- Keeps chips and fingers out of a robot gripper's motor, belt and spindle.
- Datum: the flat tool plate that the gripper hangs from, at the gripper's middle.
- Inside: the mechanism is 172 mm long and 60 mm wide. Moving plates reach down to 88 mm, the two end plates to 88.5 mm. The moving plates travel with the jaws and lie over the cover's slots on the inner side of the feet, with gaps of at most 4 mm. Each end plate has an M3 thread in its lower edge, 82 mm from the middle.
- Two jaw feet, 22 mm long and 20 mm wide, pass out through the bottom. Each moves between 20 and 72 mm from the middle.
- The jaws' finger bars, 24 mm wide and screwed to the feet from below, run 92.5 mm below the datum and pass under the fixing points.
- A 3 mm hexagon key must reach the spindle at one end, 68 mm down.
- It must come off downward for service, once the finger bars are off. Light knocks. As little weight as possible on the arm.
- 100 a year.

Everything hangs from the plate above, so the cover is a box open at the top, 178 x 66 x 90 mm, pushed on from below. Printing in ABS suits 100 a year; a mould for so deep a box would not pay.

The height is tight. Between the end plates at 88.5 mm and the finger bars at 92.5 mm must go the floor and the screw heads. A 1.5 mm floor and 1.65 mm button heads end at 91.65 mm and leave 0.85 mm. The walls are also 1.5 mm, which keeps it light and leaves 1.5 mm all round the mechanism.

Each jaw foot gets a slot of 54 x 21.5 mm: its 52 mm sweep plus 1 mm at each end, and 0.75 mm at each side. That leaves 32 mm of its length open beside the foot. The moving plates keep fingers out on the inner side, and the finger bar, 2.5 mm under the floor and wider than the slot, on the outer side. Chips are not wholly kept out: they can't fall into slots that face down, but small ones blown up from below pass the plates' 4 mm gaps and the 2.5 mm over the bar. So trays and parts must be blown clean before the gripper comes to them, never under it. Two 3.4 mm holes take the screws, and a 6 mm hole in one end wall admits the key. The outer corners are rounded by 3 mm and the lower edges chamfered, so that they don't catch.

CAD program (CadQuery, mm):

```python
"""Gripper cover."""

import cadquery as cq

CLEAR = {3: 3.4, 4: 4.5, 5: 5.5, 6: 6.6, 8: 9.0, 10: 11.0}
GRIP_L = 178
GRIP_W = 66
GRIP_H = 90
COVER_T = 1.5
BAR_IN = 50
STROKE = 30
GRIP_PLATE = 8
CHEEK_X = 86
SPINDLE_Z = -68
JOURNAL_D = 6
FOOT_X = (BAR_IN, 72)
FOOT_W = 20
UP = (True, True, False)


def level(z):
    return cq.Workplane("XY", origin=(0, 0, z))


def cover_slots():
    return [(s * (sum(FOOT_X) - STROKE) / 2, 0) for s in (-1, 1)]


def cover_screws():
    return [(s * (CHEEK_X - GRIP_PLATE / 2), 0) for s in (-1, 1)]


t = COVER_T
cavity = (
    level(t - GRIP_H)
    .box(GRIP_L - 2 * t, GRIP_W - 2 * t, GRIP_H - t, centered=UP)
    .edges("|Z")
    .fillet(t)
)
slots = (
    level(-GRIP_H)
    .pushPoints(cover_slots())
    .box(FOOT_X[1] - FOOT_X[0] + STROKE + 2, FOOT_W + 1.5, t, centered=UP)
    .edges("|Z")
    .fillet(1)
)
screws = level(-GRIP_H).pushPoints(cover_screws()).circle(CLEAR[3] / 2).extrude(t)
key = cq.Workplane("YZ", origin=(GRIP_L / 2, 0, SPINDLE_Z)).circle(JOURNAL_D / 2).extrude(-t)

result = (
    level(-GRIP_H)
    .box(GRIP_L, GRIP_W, GRIP_H, centered=UP)
    .edges("|Z")
    .fillet(2 * t)
    .faces("<Z")
    .edges()
    .chamfer(0.8)
    .cut(cavity)
    .cut(slots)
    .cut(screws)
    .cut(key)  # for the key
)
```
